This part closes the lower rear of a machine frame, an opening 1,160 mm wide and 564 mm high whose lower edge is 216 mm above the floor. The rails above and below it have M5 threads at 0, 260 and 520 mm to both sides of the middle, at heights of 181 and 815 mm. As the frame is welded, each thread may be 0.7 mm out of place. A clear pane starts at 842 mm, and the frame's outer edges are 630 mm from the middle. It only keeps hands and dirt out. Five a year.

Nothing loads this cover, so a flat blank of 1.5 mm DC01 sheet is enough, screwed along both long edges. Without folds it needs only laser cutting, deburring and powder coating.

It measures 1,210 x 700 mm. That overlaps the opening by 25 mm at each side. The top edge, at 835 mm, leaves 7 mm to the pane and 20 mm of sheet above the upper screws. The bottom edge is at 135 mm.

The ten holes are 6.5 mm. Round an M5 screw that gives 0.75 mm in every direction, which takes up the frame's 0.7 mm, and a 9.5 mm button head still covers the hole. The corners are rounded to 3 mm.

CAD program (CadQuery, mm):

```python
"""Rear panel."""

import cadquery as cq

HALF = 630
TUBE_W = 50
TUBE_H = 100
POST_X = HALF - TUBE_W / 2
FLOOR_GAP = 100
FOOT_T = 16
BASE_Z = FLOOR_GAP + FOOT_T
TABLE_Z = 880
TABLE_MID = TABLE_Z - TUBE_H / 2
RECESS_Z = (BASE_Z + TUBE_H, TABLE_Z - TUBE_H)
SHEET = 1.5
PANEL_HOLE = 6.5
LINER_SCREW = 35
LINER_X = (-520, -260, 0, 260, 520)
PANEL_LOW = 135


def flat_panel(width, height, t, spots, hole=PANEL_HOLE):
    """A panel from 0 to t along Y, with M5 clearance holes at the spots."""
    panel = (
        cq.Workplane("XZ")
        .moveTo(sum(width) / 2, sum(height) / 2)
        .rect(width[1] - width[0], height[1] - height[0])
        .extrude(-t)
        .edges("|Y")
        .fillet(3)
    )
    holes = cq.Workplane("XZ").pushPoints(spots).circle(hole / 2).extrude(-t)
    return panel.cut(holes)


END_PANEL_SPOTS = [(x, z) for x in LINER_X for z in (RECESS_Z[0] - LINER_SCREW, RECESS_Z[1] + LINER_SCREW)]

result = flat_panel((-POST_X, POST_X), (PANEL_LOW, TABLE_MID + 5), SHEET, END_PANEL_SPOTS)
```
